Each end of a grooming table's base has a cross leg in three lengths. This is the middle one; the outer two run on from it and carry the feet. Take its own middle as the datum.

- It bolts to a flat plate 124 mm wide with two 9 mm holes, 42 mm either side of the datum at mid-height. The plate's lip reaches 19 mm over the top face.
- Two M8 bolts pass through with 16 mm washers. Round each is a loose tube, 12 mm outside, that must take the clamping force.
- The outer lengths, 40 mm square, start 80 mm either side of the datum and turn 17 degrees away from the plate.
- One foot may carry 600 N, 214 mm along and 41 mm outward.
- 40 mm of clearance to the floor; the floor is often wet.
- 4,000 pieces a year.

The piece continues two 40 mm square lengths, so it is the same outside size: mild steel box tube with a 1.5 mm wall, sawn, drilled, welded and powder coated.

Each end is cut at 8.5 degrees, half of the 17-degree turn, so both cut faces match and the weld runs round an even joint. The centreline is 160 mm long.

The bolt holes differ from wall to wall. The wall against the plate has 9 mm holes; the outer wall has 12.5 mm holes, through which the 12 mm tubes slide until they bear on the inside of the far wall. The washers then press on the tubes, and the thin box isn't crushed.

At a bolt hole, 600 N x 172 mm = 103 N m over about 2,730 mm³ gives 38 MPa. The holes sit at mid-height, where bending hardly uses the wall.

CAD program (CadQuery, mm):

```python
"""Leg middle. x runs along it from one end of its centreline, so the brief's datum is at x = 80.
The plate lies against the -y side, and z is up."""

from math import radians, tan
import cadquery as cq

LEG = (40, 40, 1.5)
CLEAR = {4: 4.5, 6: 6.6, 8: 9}  # holes for screws
LEG_MID_L = 160
SPLAY = 17
LEG_BOLT_Y = 42
CRUSH_HOLE = 12.5
SIDES = (-1, 1)

w, h, wall = LEG


def bar(width, height, radius):
    """Solid bar along x with rounded corners, longer than the leg at both ends."""
    return (
        cq.Workplane("YZ", origin=(-w, 0, 0))
        .rect(width, height)
        .extrude(LEG_MID_L + 2 * w)
        .edges("|X")
        .fillet(radius)
    )


def drill(d, depth):
    """Tools for the bolt holes, from the middle of the leg along -y (or +y for a negative depth)."""
    return (
        cq.Workplane("XZ")
        .pushPoints([(LEG_MID_L / 2 + s * LEG_BOLT_Y, 0) for s in SIDES])
        .circle(d / 2)
        .extrude(depth)
    )


tube = bar(w, h, 2 * wall).cut(bar(w - 2 * wall, h - 2 * wall, wall))

# Both ends are mitred across y, which leaves the -y side the longer one
lean = w * tan(radians(SPLAY / 2))
mitred = (
    cq.Workplane("XY")
    .polyline([(-lean, -w), (LEG_MID_L + lean, -w), (LEG_MID_L - lean, w), (lean, w)])
    .close()
    .extrude(h, both=True)
)

result = (
    tube.intersect(mitred)
    .cut(drill(CLEAR[8], LEG[0]))
    .cut(drill(CRUSH_HOLE, -LEG[0]))
)
```
